- Function: lower half of a jaw coupling; it drives a gear pump at 1450 rpm with at most 56 Nm.
- Datum: pump mounting face, heights upward on the shaft axis.
- Pump shaft: taper 1:8, 17.2 across at 7 and narrowing upward; Woodruff key 4 wide, centred at 18, top 9.6 from the axis. M12x1.5 thread up to 41.
- On the thread: a 24 washer, lock washer and thin nut of 18 across flats, 9.5 high together, tightened from above with a socket.
- Elastic star above: it rests at 43 and is 18 thick, with a 44 ring and six 16 wide legs, 85 across. The motor hub's face is at 63, and its three jaws fill alternate gaps.
- Room: 60 across up to 16, then 168. The pump's pilot stands up to 5.
- Oil mist up to 60 °C.
- Quantity: 300 a year.

The taper carries the torque here, drawn tight by the nut. The key alone would see 56 / 0.0086 = 6.5 kN on about 26 mm² of keyway, 250 MPa, which is too near the yield of 6061-T6. As a backup to the taper it is enough, so the hub can be aluminium. It is turned, with milled jaws and a broached keyway.

The hub is 36 long, from 7 to 43, and so stays 2 clear of the pump's pilot. The lower 22 are taper. Above that a room 28 across and 14 deep sinks the nut below the star, and leaves 3.6 round the nut's corners for a socket.

Outside it is 50 across, which clears the 60 hole by 5 a side. The 86 disc starts at 27, well above that hole's upper edge. Three jaws, 18 high, stand on the disc and end 2 short of the motor hub. Their 46 bore clears the star's ring.

The part in build123d (millimetres):

```python
"""Pump hub. Heights count upward from the disc's upper face, which is 43 above the pump mounting face."""

from math import cos, radians, sin
from build123d import *

TANK_H = 435
GASKET_T, LID_T = 1, 3
LID_UNDER = TANK_H + GASKET_T
LID_TOP = LID_UNDER + LID_T
BELL_GASKET_T, BELL_RIM_T = 2, 30
MOTOR_Z = LID_TOP + BELL_GASKET_T + BELL_RIM_T
BELL_L = 143
PUMP_Z = MOTOR_Z - BELL_L
TAPER_D = 17.2
TAPER_Z = 7
TAPER_L = 22
TAPER = 1 / 8
WOODRUFF_W = 4
WOODRUFF_WAY = 9.8
COUPLING_D, COUPLING_GAP, JAW_L, JAW_BORE, JAWS = 86, 20, 18, 46, 3
SPIDER_LEG_W = 16
HUB_CHAMFER, HUB_FILLET = 1, 3
PUMP_HUB_D = 50
HUB_DISC_T = 16
PUMP_NUT_ROOM = 28
MOTOR_SHAFT_L = 80
MOTOR_HUB_Z = MOTOR_Z - MOTOR_SHAFT_L
PUMP_HUB_Z = MOTOR_HUB_Z - COUPLING_GAP
PUMP_HUB_L = PUMP_HUB_Z - PUMP_Z - TAPER_Z
UP = (Align.CENTER, Align.CENTER, Align.MIN)
CUT = Mode.SUBTRACT
PZ = (0, 0, 1)


def polar(r, angle):
    return r * cos(radians(angle)), r * sin(radians(angle))


def rod(d, z0, z1, mode=Mode.ADD):
    with Locations((0, 0, min(z0, z1))):
        Cylinder(d / 2, abs(z1 - z0), align=UP, mode=mode)


def bore(d, z0, z1):
    rod(d, z0, z1, CUT)


def cone(d0, d1, z0, z1, mode=Mode.ADD):
    (z0, d0), (z1, d1) = sorted(((z0, d0), (z1, d1)))
    with Locations((0, 0, z0)):
        Cone(d0 / 2, d1 / 2, z1 - z0, align=UP, mode=mode)


def circles_at(part, z, d=None):
    """The round edges at a height, or only that of diameter d."""
    return [e for e in part.edges().filter_by(GeomType.CIRCLE) if abs(e.arc_center.Z - z) < 1e-3 and (d is None or abs(2 * e.radius - d) < 1e-3)]


def brick(xs, ys, zs, mode=Mode.ADD):
    with Locations((sum(xs) / 2, sum(ys) / 2, sum(zs) / 2)):
        Box(*(abs(b - a) for a, b in (xs, ys, zs)), mode=mode)


def jaws():
    """Every second sector that the spider's legs leave of the coupling's ring."""
    with BuildSketch() as outline:
        Circle(COUPLING_D / 2)
        Circle(JAW_BORE / 2, mode=CUT)
        with PolarLocations(COUPLING_D / 2, 2 * JAWS, 90 / JAWS):
            Rectangle(COUPLING_D, SPIDER_LEG_W, mode=CUT)
        with PolarLocations(0, JAWS, 180 / JAWS):
            Polygon((0, 0), polar(COUPLING_D, -90 / JAWS), polar(COUPLING_D, 90 / JAWS), align=None, mode=CUT)
    return outline.sketch


seat = TAPER_L - PUMP_HUB_L
with BuildPart() as p:
    rod(COUPLING_D, -HUB_DISC_T, 0)
    rod(PUMP_HUB_D, -PUMP_HUB_L, 0)
    fillet(circles_at(p, -HUB_DISC_T, PUMP_HUB_D), HUB_FILLET)
    chamfer(circles_at(p, -PUMP_HUB_L) + circles_at(p, -HUB_DISC_T, COUPLING_D), HUB_CHAMFER)
    extrude(jaws().rotate(Axis.Z, 180 / JAWS), JAW_L, dir=PZ)
    chamfer(p.edges().group_by(Axis.Z)[-1], HUB_CHAMFER)
    bore(PUMP_NUT_ROOM, seat, 0)
    cone(TAPER_D, TAPER_D - TAPER * TAPER_L, -PUMP_HUB_L, seat, CUT)  # taper 1 in 8
    brick((0, WOODRUFF_WAY), (-WOODRUFF_W / 2, WOODRUFF_W / 2), (-PUMP_HUB_L, seat), CUT)

result = p.part
```
